- Frame on the front of a PCIe accelerator board: it backs the board's screws, carries the front cover and floors the air duct.
- Datum: x from the bracket's outer face, y up from its tongue tips, z from the board's component face.
- Board: x 3.5 to 266.3, y 30.2 to 124.
- M2.5 screws from behind, ending at z 5.9: y 37 (x 55, 160, 200, 238) and y 115.8 (x 66.8, 123.6, 200, 238).
- M2.5 screws passing on into the cover, which seats at z 9: 25/33.5, 25/111.5, 258/33.5, 258/120.7.
- Heat sink above, sprung: underside z 8, x 10.4 to 225.5, cut away 4 mm each way round 25/33.5 and 25/111.5; vanes at the bracket end from z 7.4.
- Cover's end frame, reaching down to z 3.4: a sill to x 3, and corners to x 9.8 below y 35.5 and to x 7.1 above y 111.5.
- Three link tabs on the board's top edge: free room from y 117.4 and up to z 3, each 48.8 wide, centred on x 38.4, 95.2 and 152.
- Processor, regulators and clamp posts fill 78 × 59, centred on 128/78.5.
- Power socket with pins: 20.6 wide at y 100, 15 in from x 268.6.
- Slot latch: free room x 144 to 157.4, up to y 31.26.
- Card extender: M3 at y 48 and 73.4, z 12.2, entered from the tail.
- Yearly need: 100,000.

Twelve posts, two lugs and a floor would be many loose spacers on a sheet. As one die casting in A380 they come together, and only post faces, holes and threads are cut afterwards. It stays unpainted; earth contact through posts and seats also needs bare pads on the board and bare boss ends on the cover.

The floor is 1.8 mm thick with its top at z 6.9. That leaves 1.1 mm under the sink and 0.5 mm under the vanes, so the sink stays clear of it. A skirt runs down to z 3 and stiffens the edge.

Posts 5.4 mm across stand on the board. Eight are tapped and take 5.9 mm of screw, over two diameters. Four have clearance holes and rise to z 9 as seats for the cover.

An opening of 82 × 62 mm frees the processor group with at least 1.5 mm all round. The tail edge steps in round the socket, and the lower edge steps up over the latch. Two lugs, 6 mm wide and 8.3 mm high, bring the M3 threads up to z 12.2. Everything leans 3° or more to leave the die.

The model, in FreeCAD:

```python
"""Base plate."""

import FreeCAD as App
import Part
from FreeCAD import Vector
from math import radians, tan

CARD_H = 111.15
EDGE_Y = 15.16
TAB_H = 12.75
X1 = 268.6
Y0 = EDGE_Y + TAB_H
Y1 = EDGE_Y + CARD_H
SEAM_Z = 9
WINDOW_Y = 73.5
THREAD = 2.5
CLEAR_D = 2.9
SHROUD_SCREWS = [(25, 33.5), (25, 111.5), (258, 33.5), (258, 120.7)]
CAST_R = 0.8
NOTCH_X, NOTCH_W, NOTCH_TOP_W, NOTCH_H = 151, 19.4, 14.6, 3.4
LEDGE_X = 8.2
LEDGE_WALL = 1.5
BOSS_D = 5.4
LINK_X = 95.2
LINK_PITCH = 56.8
COVER_SCREWS = [(x, 37) for x in (55, 160, 200, 238)] + [(x, 115.8) for x in (LINK_X - LINK_PITCH / 2, LINK_X + LINK_PITCH / 2, 200, 238)]
INSET = 2.3
BOARD_X1 = X1 - INSET
BOARD_Y0 = Y0 + INSET
BOARD_Y1 = Y1 - INSET
GPU_X = 128
GPU_Y = 78.5
SOCKET_Y = 100
SOCKET_W = 20.6
SOCKET_L = 10
PLATE_Z, PLATE_X0, PLATE_WALL, PLATE_DRAFT, SKIRT_Z = 6.9, 3.6, 1.8, 4, 3
OPENING_L, OPENING_W = 82, 62
LUG_YS, LUG_L, LUG_W, LUG_H, LUG_HOLE_Z, LUG_THREAD = (48, 73.4), 5, 6, 8.3, 12.2, 3
VANES = 16
VANE_PITCH = 5


def rounded(corners, z, inset=0):
    """A wire at height z from its counterclockwise corners (x, y, radius), moved inward by inset."""
    up = Vector(0, 0, 1)
    points = [Vector(x, y, z) for x, y, _ in corners]
    arcs = []
    for i, (_, _, r) in enumerate(corners):
        n0 = up.cross(points[i] - points[i - 1]).normalize()
        n1 = up.cross(points[(i + 1) % len(points)] - points[i]).normalize()
        turn = r if n0.cross(n1).z > 0 else -r  # negative at an inner corner
        centre = points[i] + (n0 + n1) * (turn / (1 + n0.dot(n1)))
        arcs.append([centre - n * (turn - inset) for n in (n0, (n0 + n1).normalize(), n1)])
    edges = []
    for i, arc in enumerate(arcs):
        edges.append(Part.LineSegment(arcs[i - 1][2], arc[0]).toShape())
        edges.append(Part.Arc(*arc).toShape())
    return Part.Wire(edges)


def box(x0, y0, x1, y1, r):
    return [(x0, y0, r), (x1, y0, r), (x1, y1, r), (x0, y1, r)]


def drafted(corners, z0, z1, draft):
    """A prism that has these corners at z0 and narrows toward z1 (a negative draft widens it)."""
    inset = abs(z1 - z0) * tan(radians(draft))
    return Part.makeLoft([rounded(corners, z0), rounded(corners, z1, inset)], True, True)


def cones(points, r0, r1, height, z=0):
    """Upright cones at these points, from radius r0 at z to r1 at the top."""
    return [Part.makeCone(r0, r1, height, Vector(x, y, z)) for x, y in points]


machined = True

nose, nose_x = (VANES - 1) * VANE_PITCH / 2 + 0.1, LEDGE_X + LEDGE_WALL + 0.8
bay_x, bay = X1 - SOCKET_L - 7, SOCKET_W / 2 + 1


def edge(d):
    x0, x1, y0, y1 = nose_x + d, BOARD_X1 - d, BOARD_Y0 + d, BOARD_Y1 - d
    foot, top, sunk = NOTCH_W / 2, NOTCH_TOP_W / 2, Y0 + NOTCH_H + d
    latch = [(NOTCH_X - foot, y0, 2), (NOTCH_X - top, sunk, 2), (NOTCH_X + top, sunk, 2), (NOTCH_X + foot, y0, 2)]  # the step over the slot's latch
    return [(PLATE_X0 + d, WINDOW_Y - nose + d, 1.2), (x0, WINDOW_Y - nose + d, 1.2), (x0, y0, 2), *latch, (x1, y0, 2), (x1, SOCKET_Y - bay - d, 2), (bay_x - d, SOCKET_Y - bay - d, 2),
            (bay_x - d, SOCKET_Y + bay + d, 2), (x1, SOCKET_Y + bay + d, 2), (x1, y1, 2), (x0, y1, 2), (x0, WINDOW_Y + nose - d, 1.2), (PLATE_X0 + d, WINDOW_Y + nose - d, 1.2)]


slope, under = tan(radians(PLATE_DRAFT)), PLATE_Z - PLATE_WALL
plate = drafted(edge(0), PLATE_Z, SKIRT_Z, PLATE_DRAFT)
pocket = drafted(edge(PLATE_WALL), SKIRT_Z, under, 1.5 * PLATE_DRAFT)
ceiling = max(pocket.Faces, key=lambda f: f.CenterOfMass.z)
plate = plate.cut(pocket.makeFillet(CAST_R, ceiling.Edges))
plate = plate.cut(drafted(box(GPU_X - OPENING_L / 2, GPU_Y - OPENING_W / 2, GPU_X + OPENING_L / 2, GPU_Y + OPENING_W / 2, 3), PLATE_Z, 0, -8))
r = BOSS_D / 2
plate = plate.fuse(cones(COVER_SCREWS + SHROUD_SCREWS, r, r + (under + 0.3) * slope, under + 0.3))
plate = plate.fuse(cones(SHROUD_SCREWS, r + 0.2, r, SEAM_Z - PLATE_Z, PLATE_Z))
for y in LUG_YS:  # for a card extender, M3
    plate = plate.fuse(drafted(box(BOARD_X1 - LUG_L - 1, y - LUG_W / 2, BOARD_X1 - 0.5, y + LUG_W / 2, 1), PLATE_Z + LUG_H, PLATE_Z, -3))
if machined:
    plate = plate.cut([Part.makeCylinder(THREAD / 2, SEAM_Z + 1, Vector(x, y, 0)) for x, y in COVER_SCREWS])
    plate = plate.cut([Part.makeCylinder(CLEAR_D / 2, SEAM_Z + 1, Vector(x, y, 0)) for x, y in SHROUD_SCREWS])
    plate = plate.cut([Part.makeCylinder(LUG_THREAD / 2, LUG_L + 2, Vector(BOARD_X1, y, LUG_HOLE_Z), Vector(-1, 0, 0)) for y in LUG_YS])

result = plate.removeSplitter()
Part.show(result)
```
